Where the earthed shield of a 35 kV cable is cut back, it leaves a step about 1 mm high on insulation of 38.9 to 58.9 mm. Air trapped there would discharge. We need a filler that a rubber sleeve presses into the step when it shrinks, and that also eases the electric field.

Until then the filler waits on a storage core, 74 mm outside, beneath a stretched tube that runs from x = 275 to 408 mm, measured from the core's lug end. The tube must overlap it by at least 10 mm each way. The core is backed against pressure only from x = 334 to 393 mm. The filler must let go of the core cleanly. Quantity: 20,000 a year.

To flow into a step of unknown diameter the filler must stay soft, so it is an uncured putty of silicone and epihalohydrin, filled for high permittivity. Calendering gives an even sheet. A steel-rule die cuts the strip, which is wrapped round the core and rolled into a closed ring.

The ring is 2 mm thick on the 74 mm core. Its section is π x (39² - 37²) = 478 mm². If its length holds, that becomes about 2.4 mm thick on the largest shield, 61 mm across, and more on smaller ones. Either way it exceeds the 1 mm step.

It is 48 mm long, from x = 340 to 388 mm. That leaves 65 mm of tube beyond it toward the lug and 20 mm toward the jacket, and keeps it at least 5 mm inside the backed part of the core. How well it fills the step is still to be tested.

The model, in CadQuery:

```python
"""Stress compound."""

import cadquery as cq

NARROW_R = 37
COMPOUND_FROM, COMPOUND_TO, COMPOUND_T = 340, 388, 2
start = COMPOUND_FROM
end = COMPOUND_TO
bore_r = NARROW_R
wall = COMPOUND_T

result = (
    cq.Workplane("YZ")
    .workplane(offset=start)
    .circle(bore_r + wall)
    .circle(bore_r)
    .extrude(end - start)
)
```
